When a loader's forks withdraw from under a cut steel sheet, a comb holds the sheet back. The comb's beam, 70 mm wide, hangs under three frame tubes, which cross it at right angles, and this part joins beam and tube at each crossing. The tubes are 60 mm wide with 10 mm corner radii, and the beam's top lies 31 mm below their undersides. If one fork jams, the sheet pushes on the comb with up to 4 kN, square to the beam and 110 mm below the tubes, shared by three hangers. Each machine has two such beams, so 240 pieces are needed a year. All are welded into the painted head frame.

Each hanger takes a third of 4 kN x 110 mm, or 147 N m, as bending across the comb's beam. A solid block is the simplest thing that fills a 31 mm gap and welds all round.

I cut it by laser from 20 mm S235 plate, 40 mm wide and 31 mm high. The 40 mm side lies across the frame tube and uses exactly the flat between its corner radii, so the two 40 mm welds, which take most of the bending, sit on flat steel. The two 20 mm welds run onto the start of the radii, where the gap is small enough for a fillet to fill. The 20 mm thickness lies in the direction of the push: 40 x 20² / 6 = 2667 mm³, which gives 55 MPa.

It has no holes. The height alone sets the comb's level, and a laser-cut edge is accurate enough for that. The piece is symmetrical, so half a turn changes nothing. It also fits the gap a quarter turn out, with its 40 mm side along the push, but that does no harm: the stress falls to 28 MPa.

The part in FreeCAD (millimetres):

```python
"""Stripper hanger, drawn lying down: x runs across the frame tube, y up from the beam's top, and z along the push."""

import FreeCAD as App
import Part
from FreeCAD import Vector

FRAME_TUBE_H = 100
STRIPPER_TUBE_H = 50
THICK = 20
HEAD_Z = 1516  # top of the frame
FRAME_Z = HEAD_Z - FRAME_TUBE_H / 2
STRIPPER_Z = 1360
STRIPPER_TOP = STRIPPER_Z + STRIPPER_TUBE_H / 2

result = Part.makeBox(40, FRAME_Z - FRAME_TUBE_H / 2 - STRIPPER_TOP, THICK, Vector(-20, 0, 0))
Part.show(result)
```
